This lower shell houses the controller of a greenhouse spraying cart; 60 a year, IP54, in damp and sun. Its upper face seals through a foam gasket against a cover of the same outline. Across the slope, from the middle line, four M4 spacers hold it at 106 mm either side, 28 mm below and 122 mm above its centre. A 160 × 120 mm circuit board sits on four M3 spacers in a 150 × 110 mm pattern, 52 mm above the centre. Six cables leave through the upper end wall: one M16 gland and four M12 in a row 30 mm below the sealing face, one M12 at 15 mm. Looking up the slope, the M16 lies 45 mm right of the middle line, the four M12 5 mm right and 17, 39 and 61 mm left, and the last M12 72 mm right. There is room 248 mm wide and 110 mm deep.

Sixty shells a year do not pay for an injection mould. I vacuum-form ASA, which keeps its strength in sunlight, over a simple form. The cover has the same outline, so it comes off that form too.

The sheet starts at 4 mm and ends near 2.75 mm. The walls lean 3° to release, and the hump, 194 × 300 mm at its root and about 50 mm high, has 5 mm edges so that the sheet does not thin too far.

A flange of 224 × 320 mm carries the gasket. Twelve 4.5 mm holes run along its two long sides: four for the spacers and eight to close the joint.

After trimming, the holes are drilled in a jig. The upper end wall gets one of 16.5 mm and five of 12.5 mm for the glands, square to the leaning wall so that their seals sit flat. Four of 3.4 mm in the bottom take the board's spacers.

The part in CadQuery (millimetres):

```python
"""Control box, drawn bottom up: z = 0 is the sealing face and z runs down to the bottom as fitted.
y runs up the slope, with the shell's centre at y = 168; x runs to the left as one looks up the slope."""

import math
import cadquery as cq

SIDES = (-1, 1)
CLEAR = {3: 3.4, 4: 4.5, 5: 5.5, 6: 6.6, 8: 9, 10: 11}
PLATE_T = 5
COWL_N = 7.5
TAB_S = (140, 290)
HANGER_X = 106
HANGER_L = 30
CASE_W, CASE_S, CASE_R, CASE_EDGE, CASE_DRAFT, FORM_H = 194, (18, 318), 10, 5, 3, 47
CASE_WALL = 2.75  # drawn from 4 mm sheet
SHELL_H = FORM_H + CASE_WALL
CASE_FLANGE = (224, 320)
GASKET_T = 3
SQUEEZE = 1
FLANGE_S = (22, 80, 215, 314)
FLANGE_GAP = (GASKET_T - SQUEEZE) / 2
SEAM_N = COWL_N - PLATE_T - HANGER_L - CASE_WALL - FLANGE_GAP
HANGERS, FLANGE_BOLTS = ([(side * HANGER_X, s) for side in SIDES for s in row] for row in (TAB_S, FLANGE_S))
CONTROLLER_HOLES = (150, 110)
CONTROLLER_S = 220
CASE_GLANDS, GLAND_N = {"harness": 45, "valve": 5, "flow": -17, "wheel": -39, "rail": -61}, -62
CHARGE_GLAND = (72, -47)  # x, n; for all glands x runs to the right as one looks up the slope, n upward and square to it, with the sealing face at n = -32.25

CASE_MID, CASE_L = sum(CASE_S) / 2, CASE_S[1] - CASE_S[0]
ROOT_R = 1.5


def case_hump(inset, flange=CASE_FLANGE):
    """A shell's outside, or with its wall as inset the form that it is drawn over; z = 0 is the flange's sealing face."""
    root, side = CASE_WALL - inset, inset * (1 - math.tan(math.radians(CASE_DRAFT)))
    outline = cq.Sketch().rect(CASE_W - 2 * side, CASE_L - 2 * side).vertices().fillet(CASE_R - side)
    form = cq.Workplane("XY", origin=(0, CASE_MID, root)).placeSketch(outline).extrude(FORM_H, taper=CASE_DRAFT)
    root_edges = cq.selectors.BoxSelector(
        (-CASE_W / 2 - 1, CASE_S[0] - 1, root - 0.1), (CASE_W / 2 + 1, CASE_S[1] + 1, root + 0.1)
    )
    return (
        cq.Workplane("XY", origin=(0, CASE_MID, root - 10))
        .box(*flange, 10, centered=(True, True, False))
        .union(form)
        .faces(">Z").edges().fillet(CASE_EDGE - inset)
        .edges(root_edges).fillet(ROOT_R + inset)
    )


def case_shell():
    """Box and cover come off one form."""
    flange_holes = cq.Workplane("XY").pushPoints(HANGERS + FLANGE_BOLTS).circle(CLEAR[4] / 2).extrude(CASE_WALL)
    return case_hump(0).cut(case_hump(CASE_WALL)).cut(flange_holes)


def gland_hole(x, n, d):
    """A hole through the drafted upper end wall, square to its outside."""
    draft = math.radians(CASE_DRAFT)
    wall = cq.Plane(
        origin=(0, CASE_S[1], CASE_WALL), xDir=(-1, 0, 0), normal=(0, math.cos(draft), math.sin(draft))
    )
    up = (SEAM_N - FLANGE_GAP - n - CASE_WALL) / math.cos(draft)
    return cq.Workplane(wall).center(x, up).circle(d / 2).extrude(-(CASE_WALL + 0.5))


controller_holes = (
    cq.Workplane("XY", origin=(0, CONTROLLER_S, SHELL_H))
    .rarray(*CONTROLLER_HOLES, 2, 2)
    .circle(CLEAR[3] / 2)
    .extrude(-CASE_WALL)
)

result = case_shell()
for name, x in CASE_GLANDS.items():
    result = result.cut(gland_hole(x, GLAND_N, 16.5 if name == "harness" else 12.5))
result = result.cut(gland_hole(*CHARGE_GLAND, 12.5)).cut(controller_holes)
```
